At the tip of a lifting arm a 5 mm steel rope comes in level over a sheave and hangs down in front. When the hook is set down, the rope goes slack and can jump out of the groove. Prevent that. Positions are from the sheave's axis, forward and up.

- Sheave: 110 mm across its rim, 30 mm wide; the rope's centre runs on 100 mm.
- Side plates stand 100 mm apart. A roof lies 78 mm above the axis.
- The front plate's inner face is 87 mm forward. It is 5 mm thick, with holes for two countersunk M4 × 20 screws, 12 mm to each side and 5 mm below the axis.
- The rope must hang free when it slants forward by up to 6°.
- An accidental touch must not wear the rope.
- Quantity: 120 a year.

A rope can't leave its groove through a gap narrower than half its thickness. The guard therefore follows the sheave's rim at 2 mm, less than the rope's 2.5 mm radius. It is milled from acetal plate, which is softer than the rope and slides on it dry.

The arc runs from 100° above the level, just before the rope meets the sheave, down to 16° below it, past the point where the rope leaves. Going lower would catch a slanting rope. As it is, the rope touches the lower edge only at arccos(52.5 / 57) − 16 = 6.9°.

At 40 mm wide it overlaps the sheave by 5 mm on each side. It is 14 mm thick at the top, which leaves 7 mm below the roof. A foot 32 mm high stands against the front plate, with two M4 threads 17 mm deep for the 15 mm of screw that comes through.

CAD program (build123d, mm):

```python
"""Rope guard. Follows the sheave's rim closer than half the rope, so that a slack rope stays in its groove.

Drawn on its side, from the middle of the sheave's axis: x is forward, y is up, and z runs along the axis.
"""

from math import cos, radians, sin, tan
from build123d import *

UP = (0, 0, 1)
BACK = (-1, 0, 0)
SIDES = (-1, 1)
PITCH = {3: 0.5, 4: 0.7, 5: 0.8, 6: 1, 8: 1.25, 10: 1.5, 12: 1.75, 16: 2, 20: 2.5}  # ISO 261 coarse threads


def polar(radius, angle):
    return radius * cos(radians(angle)), radius * sin(radians(angle))


ROPE_X = 1335
ROPE_Z = 3070
OUTER_Z = 2925
TIP_T = 5
TIP_TO = 1377
SHEAVE_PITCH_D = 100
SHEAVE_D = 110
SHEAVE_X, SHEAVE_Z = ROPE_X - SHEAVE_PITCH_D / 2, ROPE_Z - SHEAVE_PITCH_D / 2
NOSE_SCREWS = [(side * 12, 90) for side in SIDES]
GUARD_W, GUARD_GAP, GUARD_T, GUARD_FROM, GUARD_TO, GUARD_FOOT = 40, 2, 14, -16, 100, 32  # the guard's arc is in degrees above the level
GUARD_X = TIP_TO - TIP_T - SHEAVE_X


def placed(point, way=UP, across=None):
    """A place whose z points along way."""
    return Plane(point, x_dir=across, z_dir=way).location


def outline(points, plane=Plane.XY, corner=fillet):
    """A sketch through the points; a third number rounds that corner."""
    if sum(a[0] * b[1] - a[1] * b[0] for a, b in zip(points, points[1:] + points[:1])) < 0:
        points = points[::-1]
    with BuildSketch(plane) as sketch:
        Polygon(*(p[:2] for p in points), align=None)
        for x, y, size in (p for p in points if len(p) > 2):
            corner(sketch.vertices().sort_by_distance((x, y, 0))[0], size)
    return sketch.sketch


def half_section(*points):
    """The half section (radius, height) of a round piece; a third number chamfers that corner."""
    return outline(list(points), Plane.XZ, chamfer)


def hole(point, way, diameter, depth, drill_point=False):
    tip = diameter / 2 / tan(radians(59)) * drill_point
    section = half_section((0, 0), (diameter / 2, 0), (diameter / 2, depth), (0, depth + tip))
    place = placed(point, way)
    revolve(place * section, Axis(point, way), mode=Mode.SUBTRACT)


def blind_thread(point, way, size, depth):
    """A tapped hole whose core hole runs three pitches deeper."""
    hole(point, way, round(size - PITCH[size] + 0.001, 1), depth + 3 * PITCH[size], True)
    hole(point, way, size, depth)


inner, outer = SHEAVE_D / 2 + GUARD_GAP, SHEAVE_D / 2 + GUARD_GAP + GUARD_T
(low_x, low), (top_x, top) = polar(inner, GUARD_FROM), polar(inner, GUARD_TO)
with BuildPart() as part:
    with BuildSketch():
        add(outline([(low_x, low), (GUARD_X, low), (GUARD_X, low + GUARD_FOOT), (outer / 2, outer, 20), (top_x, outer), (top_x, top), (0, 0)]))
        Circle(inner, mode=Mode.SUBTRACT)
    extrude(amount=GUARD_W / 2, both=True)
    for y, z in NOSE_SCREWS:
        blind_thread((GUARD_X, OUTER_Z + z - SHEAVE_Z, y), BACK, 4, 17)

result = part.part
```
